A tie rod turns each front wheel of a mobile robot through an arm fixed to the wheel's stub axle. With the kingpin as origin, the rod's M8 joint lies 16 mm outboard and 100 mm behind. Its ball centre is 11 mm above the stub's axis, and the 12 mm wide ball sits on a 2 mm spacer. The stub's collar is 26 mm in diameter and runs from 26 to 63 mm outboard. Beside it the 5 mm web of the knuckle ends 18 mm behind the kingpin. At full lock the rod pushes or pulls with 2.5 kN, almost squarely to the arm. The tyre's sidewall comes within 43 mm of the kingpin. 100 arms are needed yearly, for outdoor use.

The arm is a flat plate, so laser cutting makes it in one step. It is welded along the stub's collar and round the knuckle's edge, so the rod steers the axle directly.

At the collar the lever is 87 mm. With a root 32 mm long in 6 mm plate, bending is 2,480 × 87 / 1,024 = 211 MPa. The ball sits 11 mm above the plate's middle, which adds about 80 MPa of twisting shear. Together they make about 250 MPa: too much for S235, acceptable in S355.

From the root the plate tapers to a rounded end 28 mm across, because the bending falls toward the joint. The taper also keeps the arm clear of the tyre. The hole is 8.2 mm. Turned over, the same plate serves the other wheel.

CAD program (CadQuery, mm):

```python
"""Steering arm. Welded along the stub axle and round the knuckle's edge, so that it steers the axle directly; the kingpin is the origin, and z = 0 is the plate's underside, 3 mm below the stub's axis."""

import cadquery as cq

PLATE_T = 5
KNUCKLE_W = 36
KNUCKLE_WEB_X = 21
STUB_COLLAR_D = 26
STEER_ARM = (16, 100)
STEER_ARM_T, STEER_ARM_TIP, STEER_ARM_ROOT = 6, 14, 32  # at full lock the rod's 2.5 kN puts about 250 MPa in the root

web, side, collar, (x, y) = KNUCKLE_WEB_X + PLATE_T, KNUCKLE_W / 2, STUB_COLLAR_D / 2, STEER_ARM
arm = (
    cq.Workplane("XY")
    .polyline([
        (web, collar),
        (web + STEER_ARM_ROOT, collar),
        (x + STEER_ARM_TIP - 2, y + STEER_ARM_TIP),
        (x - STEER_ARM_TIP - 2, y + STEER_ARM_TIP),
        (KNUCKLE_WEB_X, side),
        (web, side),
    ])
    .close()
    .extrude(STEER_ARM_T)
    .edges("|Z")
    .edges(">Y")
    .fillet(12)
    .faces(">Z")
    .workplane(origin=(0, 0, 0))
    .pushPoints([STEER_ARM])
    .hole(8.2)
)

result = arm
```
